A circuit breaker has to stand in front of a block of mains terminals 111 mm wide, at the depth where its nose meets the front panel. This part carries its rail.

Datum: the case back's inner face, with the origin behind the rail's middle, x right, z up. The rail is upright, 35 wide and 46 long. It seats 69.5 mm from the back, on two M5 screws at z = ±17.35, driven from the front. The back has M5 studs at (±70, ±16).

A screwdriver with an 8 mm shank must pass through the seat's plane to the terminals at x = ±28.5 and ±47.5, z = -4, tilted 50° from square in the upright plane. A cable tie mount needs a 4.8 mm hole on the left, 59 mm from the back at z = 5.

The lever is pushed sideways with 20 N, 82 mm in front of the seat. 3,000 a year.

A hat of folded sheet spans the terminals in one piece. DC01, 1.5 mm, is laser-cut and bent four times, which suits 3,000 a year. The crown is 118 mm wide and 46 mm high, and leaves 115 mm between the legs for the 111 mm block. Feet of 20 mm take the studs in 5.5 mm holes.

Two windows in the crown, 31 mm wide and 19 mm high, each serve two screws. The tilted shank needs 8 / cos 50° + 1.5 x tan 50° = 14.2 mm of that height.

The lever's push brings 20 x 82 = 1,640 N mm into the crown, at most half of it to each side. Beside a window 27 mm of sheet remain, so the stress stays below 820 / (27 x 1.5² / 6) = 81 MPa.

The rail's screws run into M5 nuts pressed into the crown, since nobody can reach behind it. With straight upper and lower edges, the nuts' centres would lie only 23 - 17.35 = 5.65 mm from them, 1.45 mm short of the 7.1 mm that M5 press nuts need, so the edge could bulge and a nut could turn loose. The crown therefore has a tab 16 mm wide and 1.5 mm long at the middle of both edges, which gives 24.5 - 17.35 = 7.15 mm. The left leg has the hole for the tie mount.

The model, in FreeCAD:

```python
"""Breaker bridge. The origin is the brief's, but x points up, y to the left and z forward from the case back."""

import FreeCAD as App
import Part
from FreeCAD import Vector

SHEET = 1.5  # chassis, rails, lugs, hatch and breaker bridge
BEND_R = 1.5
BLANK_R = 2  # corners of the blanks
CLEAR_M5 = 5.5
CLINCH = {3: (4.2, 6.3, 1.5), 4: (5.4, 7.9, 2), 5: (6.4, 8.7, 2)}  # self-clinching nuts: shank, body, height
OPENING_R = 3
DIN_L = 46
DIN_SLOT, DIN_SLOT_PITCH = (15, 5.3), 25
DIN_SCREWS = DIN_SLOT_PITCH + DIN_SLOT[0] - DIN_SLOT[1]  # two M5 in the far ends of the slots locate the rail
BRIDGE_W, BRIDGE_DEEP, BRIDGE_FOOT = 118, 71, 20  # carries the rail over the terminals
BRIDGE_WINDOW, BRIDGE_WINDOW_AT = (19, 31), (-4, 37)  # a screwdriver passes from the hatch to the terminals' inner screws
BRIDGE_STUD_PITCH = (BRIDGE_W + BRIDGE_FOOT + 2, 32)
BRIDGE_TAB = (1.5, 16)  # long, wide: the rail's press nuts need 7.1 from centre to edge


def grid(dx, dy, nx=2, ny=2, at=(0, 0)):
    return [(at[0] + (i - (nx - 1) / 2) * dx, at[1] + (j - (ny - 1) / 2) * dy) for i in range(nx) for j in range(ny)]


MOUNT_HOLE = 4.8
BRIDGE_MOUNT_AT = (5, 59)  # on the bridge's left leg, for the sink's earth lead


def fillet_bends(shape, points, radius):
    """Round the edges along X that pass through the (y, z) points."""
    centres = [Vector(0, y, z) for y, z in points]
    edges = [e for e in shape.Edges if any(e.CenterOfMass.isEqual(c, 1e-4) for c in centres)]
    return shape.makeFillet(radius, edges)


# The hat section, with sharp corners
high = BRIDGE_DEEP - SHEET
outside = BRIDGE_W / 2
inside = outside - SHEET
end = outside + BRIDGE_FOOT
section = [
    (-end, 0), (-inside, 0), (-inside, high - SHEET), (inside, high - SHEET), (inside, 0), (end, 0),
    (end, SHEET), (outside, SHEET), (outside, high), (-outside, high), (-outside, SHEET), (-end, SHEET),
]
profile = Part.makePolygon([Vector(-DIN_L / 2, y, z) for y, z in section + section[:1]])
bridge = Part.Face(profile).extrude(Vector(DIN_L, 0, 0))

# Bends
bridge = fillet_bends(
    bridge,
    [(-outside, SHEET), (outside, SHEET), (-inside, high - SHEET), (inside, high - SHEET)],
    BEND_R,
)
bridge = fillet_bends(
    bridge,
    [(-inside, 0), (inside, 0), (-outside, high), (outside, high)],
    BEND_R + SHEET,
)

# Corners of the feet
corners = [
    e for e in bridge.Edges
    if abs(abs(e.CenterOfMass.y) - end) < 1e-4 and abs(e.BoundBox.ZLength - SHEET) < 1e-3
]
bridge = bridge.makeFillet(BLANK_R, corners)

# Tabs on the crown's upper and lower edges, drawn as one strip through it
tab_long, tab_wide = DIN_L + 2 * BRIDGE_TAB[0], BRIDGE_TAB[1]
tabs = Part.makeBox(tab_long, tab_wide, SHEET, Vector(-tab_long / 2, -tab_wide / 2, high - SHEET))
tabs = tabs.makeFillet(BLANK_R, [e for e in tabs.Edges if e.BoundBox.ZLength > 1])
bridge = bridge.fuse(tabs).removeSplitter()

# Holes and windows
cutters = []
for points, d in ((grid(*BRIDGE_STUD_PITCH[::-1]), CLEAR_M5), (grid(DIN_SCREWS, 0, 2, 1), CLINCH[5][0])):
    for x, y in points:
        cutters.append(Part.makeCylinder(d / 2, BRIDGE_DEEP + 1, Vector(x, y, -1)))

for x, y in grid(0, 2 * BRIDGE_WINDOW_AT[1], 1, 2, (BRIDGE_WINDOW_AT[0], 0)):
    corner = Vector(x - BRIDGE_WINDOW[0] / 2, y - BRIDGE_WINDOW[1] / 2, 0)
    window = Part.makeBox(*BRIDGE_WINDOW, BRIDGE_DEEP, corner)
    cutters.append(window.makeFillet(OPENING_R, [e for e in window.Edges if e.BoundBox.ZLength > 1]))

mount = Vector(BRIDGE_MOUNT_AT[0], BRIDGE_W / 2 - 2 * SHEET, BRIDGE_MOUNT_AT[1])
cutters.append(Part.makeCylinder(MOUNT_HOLE / 2, 4 * SHEET, mount, Vector(0, 1, 0)))

result = bridge.cut(cutters)
Part.show(result)
```
